We need the bottom closure of a small servo, 100,000 a year. It covers the control board, clamps the lead and sits under the case screws. Take the centre of its outside bottom face as datum, z up, mm.

- Middle case: meets it at z = 5.5, outline 23 × 12, R1. Two lips reach 0.7 down from it, 16 long, 0.4 thick, outer faces at y = ±5.55.
- Screws: Ø1.2 × 20, heads Ø1.8 × 0.5, at (±10.15, ±4.65). Their tips must end between z = 20.5 and 21, and the heads mustn't stand proud.
- Board: x from −10.1 to 9.9, 9.5 wide, corners cut 1.8 at 45°, underside z = 2.95, with components up to 1.8 below. Back it up at the corners in case motor or potentiometer shifts down.
- Lead: three Ø1 cores side by side, leaving at x = +11.5 against the flat rim above.

The cap goes through a 23.5 × 12.5 cut-out. Someone will have to get it off again for repairs.

No gear load reaches this part, only screw clamping and tugs on the lead, so unfilled PA6 is enough. It is injection moulded with 0.85 mm walls, a 0.9 mm floor and 0.6° of draft.

The corner bosses do two jobs. Beside the board they are 1 mm in radius, which clears its cut corners by at least 0.2 mm. Below it they widen to 1.8 mm and form ledges 0.1 mm under the board, which catch it if something above shifts. The floor leaves 2.05 mm for components.

Open reliefs 0.6 mm deep at the outer corners sink the screw heads and put the tips at z = 20.6.

The lead notch is 3.4 mm wide and 1 mm deep. A rounded rib across it stands 0.2 mm high and pinches the cores against the case. Rebates take the lips with 0.05 mm of play a side. A shallow slot at the other end lets a blade lift the cap.

The model, in CadQuery:

```python
"""Bottom cap."""

import math
import cadquery as cq

DRAFT = 0.6
CASE_L, CASE_W, CORNER_R = 23, 12, 1
CAP_H = 5.5
MIDDLE_H = 11
LOWER_SEAM = CAP_H
UPPER_SEAM = LOWER_SEAM + MIDDLE_H
WALL = 0.85
FLOOR = 0.9
FIT = 0.05  # play a side at the lips
LEDGE_PLAY = 0.1
WIRE_SQUEEZE = 0.2
EDGE_R = 0.2
LIP_L, LIP_T, LIP_H = 16, 0.4, 0.7
DECK_T = 1.2
SPIGOT_H = 0.5
DECK_TOP = UPPER_SEAM + SPIGOT_H
DECK_UNDER = DECK_TOP - DECK_T
RELIEF_R, RELIEF_H = 1.05, 0.6
NOTCH_W, PRY_H, PRY_DEPTH = 3.4, 0.2, 0.25
SCREW_CLEAR_D = 1.3
SCREW_X, SCREW_Y = CASE_L / 2 - 1.35, CASE_W / 2 - 1.35
SCREWS = [(sx * SCREW_X, sy * SCREW_Y) for sx in (-1, 1) for sy in (-1, 1)]
BOSS_R = 1
LEDGE_R = 1.8
MOTOR_L = 11.8
INSULATOR_T = 0.25
BOARD_T = 0.8
BOARD_TOP = DECK_UNDER - MOTOR_L - INSULATOR_T
BOARD_Z = BOARD_TOP - BOARD_T
WIRE_D = 1


def outline(inset=0):
    """The outside of the case, drawn in by the inset."""
    return (
        cq.Sketch()
        .rect(CASE_L - 2 * inset, CASE_W - 2 * inset)
        .vertices()
        .fillet(CORNER_R - inset)
        .reset()
    )


def corners(radius, height):
    """The four corners of the case, each rounded about its screw."""
    return (
        cq.Workplane()
        .rarray(2 * SCREW_X + 4, 2 * SCREW_Y + 4, 2, 2)
        .rect(4 + 2 * radius, 4 + 2 * radius)
        .extrude(height)
        .edges("|Z")
        .fillet(radius)
    )


def room(length, width, boss_r, inset=0):
    """The inside of a case part, between its four screw bosses."""
    radius = boss_r + inset
    return (
        cq.Sketch()
        .rect(length - 2 * inset, width - 2 * inset)
        .rarray(2 * SCREW_X + 4, 2 * SCREW_Y + 4, 2, 2)
        .rect(4 + 2 * radius, 4 + 2 * radius, mode="s")
        .reset()
        .vertices(cq.selectors.BoxSelector((-SCREW_X, -SCREW_Y, -1), (SCREW_X, SCREW_Y, 1)))
        .fillet(radius)
        .reset()
    )


def drafted(section, top, bottom):
    """A solid that narrows by the draft from top to bottom; section gives its outline for an inset."""
    height = top - bottom
    lower = section(height * math.tan(math.radians(DRAFT)))
    return (
        cq.Workplane(origin=(0, 0, top))
        .placeSketch(section(0), lower.moved(cq.Location((0, 0, -height))))
        .loft()
    )


cap = drafted(outline, CAP_H, 0).faces("<Z").edges().fillet(EDGE_R)
cap = cap.cut(corners(RELIEF_R, RELIEF_H))

# The bosses widen into ledges under the board, which back up the seats of motor and potentiometer
inside, ledge = (CASE_L - 2 * WALL, CASE_W - 2 * WALL), BOARD_Z - LEDGE_PLAY
cap = cap.cut(drafted(lambda inset: room(*inside, BOSS_R, inset), CAP_H, ledge))
narrower = 2 * (CAP_H - ledge) * math.tan(math.radians(DRAFT))
lower_inside = [v - narrower for v in inside]
cap = cap.cut(drafted(lambda inset: room(*lower_inside, LEDGE_R, inset), ledge, FLOOR))
cap = cap.cut(
    cq.Workplane(origin=(0, 0, CAP_H))
    .rect(LIP_L + 2 * FIT, inside[1] + 2 * (LIP_T + FIT))
    .extrude(-(LIP_H + 4 * FIT))
)

# Lead notch, with a rib that pinches the wires against the middle case
cap = cap.cut(
    cq.Workplane(origin=(CASE_L / 2, 0, CAP_H)).rect(4 * WALL, NOTCH_W).extrude(-WIRE_D)
)
cap = cap.union(
    cq.Workplane("XZ", origin=(CASE_L / 2 - WALL / 2, 0, CAP_H - WIRE_D))
    .circle(WIRE_SQUEEZE)
    .extrude(NOTCH_W / 2, both=True)
)
cap = cap.cut(
    cq.Workplane(origin=(-CASE_L / 2, 0, CAP_H)).rect(2 * PRY_DEPTH, NOTCH_W).extrude(-PRY_H)
)
cap = cap.cut(cq.Workplane().pushPoints(SCREWS).circle(SCREW_CLEAR_D / 2).extrude(CAP_H))

result = cap
```
